Wooden legs that stand on wet paving draw water through their end grain. This part closes the end of each leg of an outdoor cat house and is what the house stands on.

- The leg is 30 x 20 mm planed softwood with 1 mm eased edges, cut square.
- It must stay on when the house is lifted or dragged, with nothing driven into the end grain.
- The leg's end should be held a few millimetres above the ground.
- The first obstacle above is a rail 85 mm from the ground.
- Worst load on one leg: about 250 N.
- Rain, frost, sun and ozone, all year.
- Pushed on by hand at the factory.
- 40,000 a year.

EPDM rubber suits this: it stands weather and ozone, and it can grip by stretch alone. The socket is 28.8 x 18.8 mm, 1.2 mm under the leg each way, so its girth stretches by about 5%. A ring 2 mm high and 0.3 mm proud, 14 mm up from the base, adds grip.

The floor is 3 mm thick and carries 250 N over 600 mm², about 0.4 MPa. The socket is 18 mm deep. Outside, the cap is 34 x 24 mm at the rim and 21 mm high.

At 40,000 a year a compression mould pays. The outside tapers by 1 degree towards the base, so the cap leaves the cavity in one pull with the mould parted at the rim. The ring is an undercut on the core, but at 0.3 mm the rubber stretches over it. Walls stay between 2.3 and 2.6 mm, so they cure evenly, and a 1 mm radius rounds the bottom edge.

The part in CadQuery (millimetres):

```python
"""Foot cap."""

import cadquery as cq

THICK = 20
FACE = 30
EASE = 1
CAP_W, CAP_D, CAP_H = 34, 24, 21
CAP_FLOOR, CAP_GRIP, BEAD, BEAD_H, BEAD_Z = 3, 1.2, 0.3, 2, 14   # stretch over the leg, and a gripping ring


def rounded_rect(width, depth, radius):
    return cq.Sketch().rect(width, depth).vertices().fillet(radius)


cap = (
    cq.Workplane("XY", origin=(0, 0, CAP_H))
    .placeSketch(rounded_rect(CAP_W, CAP_D, 2))
    .extrude(-CAP_H, taper=1)
    .faces("<Z")
    .edges()
    .fillet(1)
)

pocket = (
    cq.Workplane("XY", origin=(0, 0, CAP_FLOOR))
    .placeSketch(rounded_rect(FACE - CAP_GRIP, THICK - CAP_GRIP, EASE))
    .extrude(CAP_H)
)

bead_opening = (
    cq.Workplane("XY", origin=(0, 0, BEAD_Z))
    .placeSketch(rounded_rect(FACE - CAP_GRIP - 2 * BEAD, THICK - CAP_GRIP - 2 * BEAD, EASE))
    .extrude(BEAD_H)
)
bead = (
    cq.Workplane("XY", origin=(0, 0, BEAD_Z))
    .rect(FACE, THICK)
    .extrude(BEAD_H)
    .cut(bead_opening)
)

result = cap.cut(pocket).union(bead)
```
